Dust passes from a robot vacuum's moving roller head, through a rubber bellows, into a tank that slides up against a fixed wall. This part closes the slot in that wall and gives bellows and tank gasket their seats.

Datum: centre of the air opening, in the plane where the bellows rim is glued on; depth runs toward the tank.

- Air opening: 44 x 14 mm, corners of 2 mm.
- Wall: front face at depth 0.1 mm at the sill and 0.4 mm at the height of the air duct, rear face at 2.1 and 1.8 mm. Its slot is 58.1 mm wide at the sill, 13.5 mm below centre, and widens slightly up to the open top of the wall, 26.7 mm above centre. From 18.5 mm above centre an air duct fills one side of it, from 6 mm beside the centre outward. The part goes in from above, before the duct, and is glued to the wall.
- Bellows rim in front: 57 x 25 mm, centred, at depth 0.
- Foam gasket behind: 49 x 19 mm outside, 2.5 mm thick, to be squeezed by about a quarter.
- Tank face: depth 3.9 mm at the height of the air duct, 4.1 mm at the opening.
- The gasket pushes forward with about 3 N; suction is 1,400 Pa.
- 50,000 a year.

The gasket fixes the thickness. With the plate's rear face at 2.25 mm, about 1.85 mm remains to the tank, and the 2.5 mm foam is squeezed by roughly a quarter. The front face is at depth 0, slightly proud of the wall, so the bellows rim has one flat seat.

The plate is 57.6 mm wide and runs from the sill to just under the duct, so it fills the slot up to there. Beside the duct about 35 x 8 mm of the slot stays open above it; no dusty air passes there, as bellows and gasket both seal on the plate. The width leaves 0.5 mm of play at the sill. With a 58 mm plate it would be 0.1 mm, which is less than two mouldings of this size vary, and as the slot widens by only 0.02 mm per mm of height, a plate 0.2 mm over its 58 mm would stop about 5 mm above the sill. The gaps, 0.25 mm a side at the sill and about 0.6 mm at the duct, are covered by the flanges. Along each side a flange, 1.2 mm thick, reaches 2.5 mm past the plate on the tank side of the wall. It touches the wall at the sill; higher up the wall leans away from it, by 0.3 mm at the duct, and the glue has to fill that wedge. Every time the tank is pushed home, these flanges take the 3 N of the gasket, and the plate can't be pushed through. They end at 3.3 mm, clear of the tank.

ABS is stiff enough for these forces. Moulding gives the stepped section and the rounded opening in a simple two-part tool without slides.

The model, in FreeCAD:

```python
"""Throat plate. The brief's datum lies at (0, 66.2, 34); depth runs toward +y, and +z is up."""

import FreeCAD as App
import Part
from FreeCAD import Vector

THROAT_X = 22
THROAT_Z = (27, 41)
THROAT_END = 68.45
PLATE_X = 28.8  # leaves 0.25 a side in the slot at the sill
PLATE_Z = 20.5
DUCT_Z = (52.5, 61)
BAY_Y = 68.3
BAY_WALL = 2.1


def block(x0, x1, y0, y1, z0, z1):
    return Part.makeBox(x1 - x0, y1 - y0, z1 - z0, Vector(x0, y0, z0))


def port(y0, y1):
    box = block(-THROAT_X, THROAT_X, y0, y1, *THROAT_Z)
    corners = [e for e in box.Edges if e.BoundBox.YLength > (y1 - y0) / 2]
    return box.makeFillet(2, corners)


top = DUCT_Z[0] - 0.1
front = BAY_Y - BAY_WALL
plate = block(-PLATE_X, PLATE_X, front, THROAT_END, PLATE_Z, top)
plate = plate.cut(port(front - 1, THROAT_END + 1))

# bear on the wall of the bay
right = block(PLATE_X - 2, PLATE_X + 2.5, BAY_Y, BAY_Y + 1.2, PLATE_Z, top)
left = block(-PLATE_X - 2.5, -PLATE_X + 2, BAY_Y, BAY_Y + 1.2, PLATE_Z, top)

result = plate.multiFuse([right, left]).removeSplitter()
Part.show(result)
```
